A tablet on a stand is tilted by hand and must stay where it is put. Two of these parts, one on each side of a fixed post, provide the grip.

- Each is squeezed between flat anodised aluminium faces by a spring force of 320 N.
- It sits on a 9.96 mm pin.
- One of the two bears on a face with a curved slot, whose inner edge is 17.6 mm from the pin's axis; the part must not reach it.
- The tablet's weight asks up to 0.38 N m. The pair should hold at least 1.5 N m, so that a tap on the screen doesn't move it.
- Motion must be smooth, without grease.
- 60 a year.

Grip grows with radius, so the washer goes as far out as the slot allows: 32 mm across, which stays 1.6 mm inside the slot's edge. The bore is 10.2 mm, loose on the pin.

Phenolic laminate rubs dry on anodised aluminium without galling. With a friction of about 0.3 and a mean radius of 10.5 mm, the pair holds 2 x 320 x 0.3 x 10.5 = 2,000 N mm, or 2 N m: above the 1.5 asked and five times the tablet's moment. The friction value is to be tested.

The pressure is only 320 / 723 = 0.44 MPa, so wear should be slow. It is turned and parted from rod at 2 mm thick.

The model, in CadQuery:

```python
"""Friction washer."""

import cadquery as cq

PIN_D = 10
FRICTION_D = 32
FRICTION_T = 2

result = (
    cq.Workplane("XY")
    .circle(FRICTION_D / 2)
    .circle((PIN_D + 0.2) / 2)
    .extrude(FRICTION_T)
)
```
